The height of a probe needle is set with a knob on top of the positioner. It turns an upright screw at 0.8 µm per degree and stays at one level, while the nut and its bracket rise toward it from below.

Heights are from the top of the screw's collar, where the knob seats.
- Collar: 7 mm across, 0.5 mm thick, just below the datum.
- Spigot: 5.47 mm across, 6 mm long, with a flat 2.35 mm from the axis from 0.5 mm up.
- At full lift the 6 mm nut touches the collar's underside. The bracket's top comes to 1.5 mm below the datum, and its screw heads to 1 mm below, no nearer the axis than 8 mm.
- A round label, 20 mm across and 0.2 mm thick, lies on top and must not catch a cloth.
- The unit's height limit is 21.5 mm above the datum.

Turning takes about 0.01 N m. The knob must be removable. Clean room, 15 to 35 °C; 400 a year.

There is almost no room under this knob, and that decides how it is fixed. Its hub reaches only 1 mm below the seat, 0.5 mm clear of the risen bracket, so it is too short for a set screw. The M2.5 screw therefore enters through the rim at mid height. The hole is 2.9 mm wide down to 6 mm from the axis and threaded only beyond that, which saves tapping the whole depth.

The hub is hollow, 7.5 mm across, because the collar and the top of the nut need that space.

A 25.5 mm rim turns a degree into 12.75 × π/180 = 0.22 mm at the finger. It is 8 mm high, with 54 shallow flutes and a fine groove round the middle. The blind bore takes the whole spigot with 0.3 mm to spare, so the knob seats on the collar.

The top has a recess 21 mm across and 0.2 mm deep, so the label lies flush.

The knob is turned from brass C360, which cuts cleanly, then fluted and nickel plated against tarnish.

The part in FreeCAD (millimetres):

```python
"""Z knob. Origin: on the axis, at the hub's lower end, 1 mm below the top of the screw's collar; z runs up."""

import FreeCAD as App
import Part
from FreeCAD import Vector


class M2_5:
    """The set screw's thread, and the wider hole that lets it pass."""

    d = 2.5
    clear = 2.9


EDGE = 0.3
REAM_STOCK = 0.2
LABEL_T = 0.2
SPIGOT_D = 5.5
Z_SPIGOT_L = 6
KNOB_H = 8
KNOB_RIM_R = 1.3
HUB_D = 11
Z_KNOB_D = 25.5
Z_HUB_H, Z_HUB_BORE = 1, 7.5  # the hub is hollow: it takes the screw's collar and, at full lift, the top of the nut
KNOB_REAM_PAST, KNOB_DRILL_PAST = 0.3, 0.9  # beyond the spigot's end
KNOB_THREAD_R = 6
FLUTE_D = 1.5


class Z_KNURL:
    """A straight knurl, cut as round flutes between bright lands."""

    d = Z_KNOB_D
    flutes = 54
    depth = 0.2


KNOB_GROOVE_W, KNOB_GROOVE_DEPTH = 0.4, 0.15
KNOB_RECESS_D = 21
UP, DOWN = Vector(0, 0, 1), Vector(0, 0, -1)


def drilled(shape, point, direction, d, depth):
    """The shape with a hole from a point on its face, along the direction."""
    return shape.cut(Part.makeCylinder(d / 2, depth, point, direction))


def knurled(shape, knurl, z, height):
    x = (knurl.d + FLUTE_D) / 2 - knurl.depth
    flute = Part.makeCylinder(FLUTE_D / 2, height, Vector(x, 0, z))
    flutes = [flute.rotated(Vector(0, 0, 0), UP, i * 360 / knurl.flutes) for i in range(knurl.flutes)]
    return shape.cut(flutes)


def knurled_knob(knurl, hub, spigot_end):
    knob = Part.makeCylinder(knurl.d / 2, KNOB_H, Vector(0, 0, hub))
    knob = knob.makeFillet(KNOB_RIM_R, [e for e in knob.Edges if isinstance(e.Curve, Part.Circle)])
    knob = knurled(knob, knurl, hub, KNOB_H)
    boss = Part.makeCylinder(HUB_D / 2, hub)
    boss = boss.makeChamfer(EDGE, [e for e in boss.Edges if abs(e.CenterOfMass.z) < 1e-6])
    knob = knob.fuse(boss).removeSplitter()
    knob = drilled(knob, Vector(0, 0, 0), UP, SPIGOT_D, spigot_end + KNOB_REAM_PAST)
    knob = drilled(knob, Vector(0, 0, 0), UP, SPIGOT_D - REAM_STOCK, spigot_end + KNOB_DRILL_PAST)
    return knob


knob = knurled_knob(Z_KNURL, Z_HUB_H, Z_HUB_H + Z_SPIGOT_L)
middle = Z_HUB_H + KNOB_H / 2

groove_base = Vector(0, 0, middle - KNOB_GROOVE_W / 2)
groove = Part.makeCylinder(Z_KNOB_D, KNOB_GROOVE_W, groove_base).cut(
    Part.makeCylinder(Z_KNOB_D / 2 - KNOB_GROOVE_DEPTH, KNOB_GROOVE_W, groove_base)
)
knob = knob.cut(groove)

knob = drilled(knob, Vector(0, 0, Z_HUB_H + KNOB_H), DOWN, KNOB_RECESS_D, LABEL_T)
knob = drilled(knob, Vector(0, 0, 0), UP, Z_HUB_BORE, Z_HUB_H)
rim, inward = Vector(Z_KNOB_D / 2, 0, middle), Vector(-1, 0, 0)
knob = drilled(knob, rim, inward, M2_5.d, Z_KNOB_D / 2)  # set screw
knob = drilled(knob, rim, inward, M2_5.clear, Z_KNOB_D / 2 - KNOB_THREAD_R)

result = knob.removeSplitter()
Part.show(result)
```
